This part holds a vision board under the end of a boom, over the middle of a spider's web. Visitors enjoy seeing the electronics, so the board's back should stay in view.

- Vision board: 48 x 48 mm, 25 g, four M2.5 holes on a 41 mm square. It hangs on 6 mm standoffs with its edges square to the backboard.
- Boom hub: its axis is the board's centre and our datum. An 8 mm threaded stub, 5.5 long, comes through from a 23 mm flange, and a nut 2 mm thick goes on its end. The stub has two flats, 7 mm across, square to the boom's rod.
- The rod runs at 45° to the backboard's edges.

Only the board's weight loads it, in still indoor air. We need a single piece.

Clear acrylic keeps the electronics in view, and the whole part is one flat outline for the laser.

The plate matches the vision board at 48 mm square, so the two read as one block. Its corners are rounded to 1.5 mm. Thickness follows from the stub: 5.5 mm less a 2 mm nut leaves 3.5, so 3 mm sheet clamps with half a millimetre of thread over. The load is only 0.025 x 9.81 = 0.25 N.

The centre hole is 8.2 mm in diameter and 7.1 between its flats. It is turned with the rod, 45° to the plate's edges, so the camera comes out square to the backboard without any adjustment.

Four 2.7 mm holes on the 41 mm square pass the M2.5 screws. About 2.1 mm of acrylic remains between each hole and the edge.

CAD program (CadQuery, mm):

```python
"""Camera carrier."""

import cadquery as cq

ROD_ANGLE = 225
KEY_PLAY = 0.1
BOSS_STUB_D = 8
BOSS_FLATS = 7
CAMERA_SIDE = 48
CAMERA_SCREWS = 41
CAMERA_HOLE = 2.7
CARRIER_T, CARRIER_R = 3, 1.5


def keyed_hole(d, flats, depth):
    """For a stud with two flats across x."""
    flat_sides = cq.Workplane("XY").rect(flats + KEY_PLAY, 2 * d).extrude(depth)
    return cq.Workplane("XY").circle(d / 2 + KEY_PLAY).extrude(depth).intersect(flat_sides)


hole = keyed_hole(BOSS_STUB_D, BOSS_FLATS, CARRIER_T)
carrier = (
    cq.Workplane("XY")
    .rect(CAMERA_SIDE, CAMERA_SIDE)
    .extrude(CARRIER_T)
    .edges("|Z")
    .fillet(CARRIER_R)
    .cut(hole.rotate((0, 0, 0), (0, 0, 1), ROD_ANGLE))
    .faces(">Z")
    .workplane(origin=(0, 0, CARRIER_T))
    .rarray(CAMERA_SCREWS, CAMERA_SCREWS, 2, 2)
    .hole(CAMERA_HOLE)
)

result = carrier
```
